A tilting camera head hangs low under a quadcopter's nose, where a rough landing would strike it. This part closes the head's bracket from below and must meet the ground before the head does.

Datum: tilt axis through y = z = 0, x to the left, y aft, z up; mm.
- The upper half meets it at z = 0: barrels 12.6 in diameter from x = ±12.2 to ±19.9, fork arms out to ±19.2, and a block 28 wide from y = 12.2 to 24.2.
- Its bosses, 3 in diameter, end at z = −0.7 at (±8, 19), for 1.4 x 5 screws.
- Trunnions are 10 in diameter, reaching x = ±14.3.
- A servo horn's tip, 3 wide, lies at y = 8.5 in the left fork and pushes with 0.8 N.
- A camera flex 4.8 wide and the servo's thin lead come through the right trunnion and along the right fork; the flex leaves aft at z = 0, the servo's lead upward.
- The head sweeps down to z = −14.2 below the axis. Ground is at z = −16.2 there and −15.1 at y = 18; the craft must not normally stand on this part.
- Take 12 N upward from the ground.
- 100,000 a year.

The ground leaves about 2 mm under the head and sets the foot's length. I put a keel under the block at y = 18.2 and end it at z = −14, 1.1 mm off the ground. While the craft stands, that is closer than the head comes at any tilt, yet clear of the ground. In a level touch-down, though, a half-tilted head hangs 0.2 mm lower than the keel (z = −14.2 against −14) and would strike first if the legs gave that far; nose-down it is worse. So the camera must be levelled before landing, which lifts the head's underside to z = −10.7. The keel then meets the ground first until the nose dips by about 8°; steeper than that the head still does, so the craft must also come down flatter.

The keel tapers from about 6 x 9.4 mm to 4.2 x 6.2 and is hollow, with side walls of 1.2 to 1.3 mm and a 1.1 mm sole, which avoids a thick lump that would sink in the mould. It stands between the two screws, so 12 N passes straight into the block.

The rest mirrors the joint at z = 0. Half barrels with 10.2 mm seats close round the trunnions, and the shallow forks, 3.4 mm deep, cover the leads. A web in the left fork supports the horn's tip from below. A notch at the back passes the flex.

ABS moulding suits it, as everything draws along z. Two wells sink the screw heads and receive the upper bosses, which also locate the cap.

The model, in CadQuery:

```python
"""Camera yoke cap."""

from math import radians, tan
import cadquery as cq

WALL = 1.1
DRAFT = 1.0
BORE_DRAFT = 0.6
RIB = 1.4
CLEAR_D = 1.7
HEAD_ROOM_D = 3.1
BOSS_D = 3.0
SOCKET_PLAY = 0.3
WELL_D = 5.2
WEB = 1.0
LEAD_IN = 0.3
TRUNNION_D = 10
HORN_LEN = 8.5
HORN_TIP_D = 3
HORN_PLAY = 0.05
KEEL_TOP, KEEL_SOLE, KEEL_Y, KEEL_DEEP = (6, 9.4, 1.6), (4.2, 6.2, 1.4), 18.2, 14  # a foot under the yoke: as the craft stands, 1 above the floor and nearer to it than the head at any tilt
RIBBON_W = 4.8  # 15-way camera flex
BARREL_D, BARREL_XS, FORK_X, FORK_DOWN, BAR_YS = 12.6, (12.2, 19.9), 19.2, 3.4, (12.2, 18)  # the barrels part through the tilt axis
MOUNT_HALF_W = 14
MOUNT_BACK = 24.2
MOUNT_SCREW = (8, 19)


def pairs(x, y):
    return [(x, y), (-x, y)]


def oblong(wide, long, r, inset=0.0):
    """A rectangle with round corners, drawn in by inset."""
    return cq.Sketch().rect(wide - 2 * inset, long - 2 * inset).vertices().fillet(r - inset)


def peg(x, y, d, z0, z1, draft=BORE_DRAFT):
    """A round pin or bore: d at z0, narrowing toward z1."""
    high = abs(z1 - z0)
    return cq.Solid.makeCone(
        d / 2, d / 2 - high * tan(radians(draft)), high, cq.Vector(x, y, z0), cq.Vector(0, 0, 1 if z1 > z0 else -1)
    )


def rod_x(d, half):
    return cq.Workplane("YZ", origin=(-half, 0, 0)).circle(d / 2).extrude(2 * half)


def yoke_body(inset):
    """The lower half of the yoke: barrels, fork and mounting block."""
    x0, x1 = BARREL_XS
    inner, outer = x0 + inset, FORK_X - inset
    front, back = BAR_YS[0] + inset, BAR_YS[1] - inset
    fork = (
        cq.Sketch()
        .polygon([
            (inner, front), (inner, inset), (outer, inset), (outer, back),
            (-outer, back), (-outer, inset), (-inner, inset), (-inner, front),
            (inner, front),
        ])
        .vertices(">Y")
        .fillet(4 - inset)
    )
    block = oblong(2 * MOUNT_HALF_W, MOUNT_BACK - BAR_YS[0], 2, inset + 0.05)
    barrels = (
        cq.Workplane("XY")
        .pushPoints(pairs((x0 + x1) / 2, 0))
        .rect(x1 - x0 - 2 * inset, 20 - 2 * inset)
        .extrude(8, taper=DRAFT)
        .intersect(rod_x(BARREL_D - 2 * inset, 30))
    )
    # drawn upward, then turned over
    return (
        cq.Workplane("XY")
        .placeSketch(fork)
        .extrude(FORK_DOWN - inset, taper=2)
        .union(
            cq.Workplane("XY", origin=(0, (BAR_YS[0] + MOUNT_BACK) / 2, 0))
            .placeSketch(block)
            .extrude(FORK_DOWN + 0.6 - inset, taper=1.5)
        )
        .union(barrels)
        .mirror("XY")
    )


def yoke_shell():
    # a web in the left fork bears on the tip of the servo's horn, which is free to slide along it
    web = (
        cq.Workplane("XY", origin=(sum(BARREL_XS) / 2, HORN_LEN, -8))
        .rect(10, RIB)
        .extrude(8 - (HORN_TIP_D + HORN_PLAY) / 2, taper=BORE_DRAFT)
        .intersect(yoke_body(WALL / 2))
    )
    return (
        yoke_body(0)
        .cut(yoke_body(WALL))
        .cut(rod_x(TRUNNION_D + 0.2, BARREL_XS[0] + 2))
        .cut(yoke_notch())
        .union(web)
    )


def yoke_notch():
    return (
        cq.Workplane("XY", origin=(0, MOUNT_BACK - 2, 0))
        .box(RIBBON_W + 1.8, 12, 2.4, centered=(True, False, True))
        .edges("|Y")
        .fillet(0.8)
    )


def keel(inset):
    """The foot under the yoke, or with an inset the hollow in it."""
    top, sole = inset - FORK_DOWN - 0.5, inset - KEEL_DEEP
    return (
        cq.Workplane("XY", origin=(0, KEEL_Y, 0))
        .placeSketch(
            oblong(*KEEL_TOP, inset).moved(cq.Location(cq.Vector(0, 0, top))),
            oblong(*KEEL_SOLE, inset).moved(cq.Location(cq.Vector(0, 0, sole))),
        )
        .loft(ruled=True)
    )


part = yoke_shell().union(keel(0).faces("<Z").edges().fillet(0.8)).cut(keel(WALL))

# the screw's head bears at seat, and the mate's boss drops in above the web
outside, seat, top = -FORK_DOWN - 0.6, -0.7 - WEB, 0
for x, y in pairs(*MOUNT_SCREW):
    part = (
        part.union(cq.Workplane(obj=peg(x, y, WELL_D + 0.05, outside + 0.5, top)))
        .cut(peg(x, y, HEAD_ROOM_D + 2 * (seat - outside) * tan(radians(BORE_DRAFT)), outside - 0.5, seat))
        .cut(cq.Workplane("XY", origin=(x, y, seat - 1)).circle(CLEAR_D / 2).extrude(WEB + 2))
        .cut(peg(x, y, BOSS_D + SOCKET_PLAY, top + 0.1, seat + WEB))
        .cut(peg(x, y, BOSS_D + SOCKET_PLAY + 2 * LEAD_IN, top, top - 2 * LEAD_IN, 45))
    )

result = part
```
